Live cells at up to 430 V, reaching x = ±70.5, must be screened from four earthed straps that run down a fuel cell stack at x = ±75. From the centre of the lower end plate's top, both end plates measure 150 x 410 mm and the upper one is 355.9 mm up, coming down 1.5 mm with age; against each lies an insulator, 8 mm thick and 146.6 mm wide, from y = -202.3 to 203.5, with a 50 mm wide terminal neck through the left side, 8.6 mm high with its sleeved tab. At the rear, circuit boards between x = -57 and 58 must come out with the straps on, and M3 screws 4 mm up and D4 shoulder screws 351.9 mm up, all at x = ±63.5, are available; 500 a year, for -25 to 90 °C.

The cover has to insulate in a 4.5 mm space between cells and straps, so it is a single 1.5 mm sheet of flame-retardant polycarbonate. It is cut flat and bent hot round four corners, which needs no mould at 500 a year.

It fits round the insulators with 0.2 mm on each side. At the front there is 1.2 mm, because in frost the plastic shrinks more than they do.

Height needs more room. The stack loses 1.5 mm with age, and the sheet grows about 351 mm x 65e-6 x 65 K = 1.5 mm when hot. With 0.5 mm in hand the cover ends 3.5 mm below the top plate. Its lower holes are round, and the upper ones are slots open at the top, in which the shoulder screws slide.

The rear opening is 118 mm wide, so the boards pass. Two lips beside it take the screws. Notches 52 mm wide on the left clear the terminal necks.

The model, in OpenSCAD:

```openscad
// Cover. The origin is at the middle of its height, 176.9 above the lower end plate's top.

$fn = 96;
eps = 0.01;

WIDTH = 150;
LENGTH = 410;
CELLS = 335;
PITCH = 1.0;
LOWER_Z = 38;
LOWER_H = 25;
INSULATOR_T = 8;
END_SHEET_T = 0.91;  // the end sheets are 20 gauge
SHIM_T = 3.04;
DECK_Z = LOWER_Z + LOWER_H;
PACK_H = CELLS * PITCH + 2 * END_SHEET_T;
CLEAR_H = PACK_H + SHIM_T;  // between the insulators, the same in every stack
TOP_Z = DECK_Z + CLEAR_H + 2 * INSULATOR_T;
SETTLE = 1.5;  // how much the pack shortens with age
GROWTH = 1.5;  // polycarbonate grows when hot
CUT_PLAY = 0.5;  // the margin that cut pieces leave
COVER_T = 1.5;
COVER_R = 4.5;
GAP_BELOW = 1.5;
GAP_ABOVE = SETTLE + GROWTH + CUT_PLAY;
COVER_H = TOP_Z - DECK_Z - GAP_BELOW - GAP_ABOVE;
COVER_Z = DECK_Z + GAP_BELOW + COVER_H / 2;
OPENING_W = 118;  // service opening in the rear end
PANEL_SCREW_X = 63.5;
EDGE_SCREW_Z = INSULATOR_T / 2;
LIP_FOOT_W = 2 * PANEL_SCREW_X - OPENING_W;  // each lip reaches down across the seam, under its screw
INNER_Y = LENGTH / 2 - COVER_T;
EDGE_SCREW_ZS = [DECK_Z + EDGE_SCREW_Z, TOP_Z - EDGE_SCREW_Z];
EDGE_HOLE = 3.4;
SLIDE_D = 4;
WRAP_T = 0.6;
NECK_W = 50;
NOTCH_W = NECK_W + 2;  // in the cover, round each terminal
NOTCH_H = INSULATOR_T + WRAP_T + CUT_PLAY;
NOTCH_ZS = [DECK_Z - COVER_Z, TOP_Z - SETTLE - GROWTH - COVER_Z];

module rounded_rectangle(w, l, r) {
    offset(r = r) square([w - 2 * r, l - 2 * r], center = true);
}

module slot(centers, d) {
    hull()
        for (y = [-centers / 2, centers / 2])
            translate([0, y]) circle(d = d);
}

// Two holes below and two slots above, in which the screws follow the pack's length. Y points down.
module edge_fixings(span, rise = EDGE_SCREW_Z) {
    for (x = [-span / 2, span / 2]) {
        translate([x, COVER_Z - EDGE_SCREW_ZS[0]])
            circle(d = EDGE_HOLE);
        translate([x, COVER_Z - EDGE_SCREW_ZS[1] + (SETTLE + GROWTH - rise) / 2])
            slot(SETTLE + GROWTH + rise + CUT_PLAY, SLIDE_D + CUT_PLAY);
    }
}

// A place whose z axis points out of the rear end, and whose y axis points down.
module rear(x, y, z) {
    translate([x, y, z]) rotate([-90, 0, 0]) children();
}

module cover() {
    difference() {
        union() {
            linear_extrude(COVER_H, center = true)
                difference() {
                    rounded_rectangle(WIDTH, LENGTH, COVER_R);
                    rounded_rectangle(WIDTH - 2 * COVER_T, LENGTH - 2 * COVER_T, COVER_R - COVER_T);
                    translate([0, LENGTH / 2])
                        square([OPENING_W, 4 * COVER_T], center = true);
                }
            for (x = [-PANEL_SCREW_X, PANEL_SCREW_X])
                translate([x - LIP_FOOT_W / 2, INNER_Y, -COVER_H / 2 - GAP_BELOW])
                    cube([LIP_FOOT_W, COVER_T, GAP_BELOW + eps]);
        }
        // notches for the terminals
        for (z = NOTCH_ZS)
            translate([-WIDTH / 2, 0, z])
                cube([4 * COVER_T, NOTCH_W, 2 * NOTCH_H], center = true);
        rear(0, INNER_Y - eps, 0)
            linear_extrude(COVER_T + 2 * eps)
                edge_fixings(2 * PANEL_SCREW_X);
    }
}

cover();
```
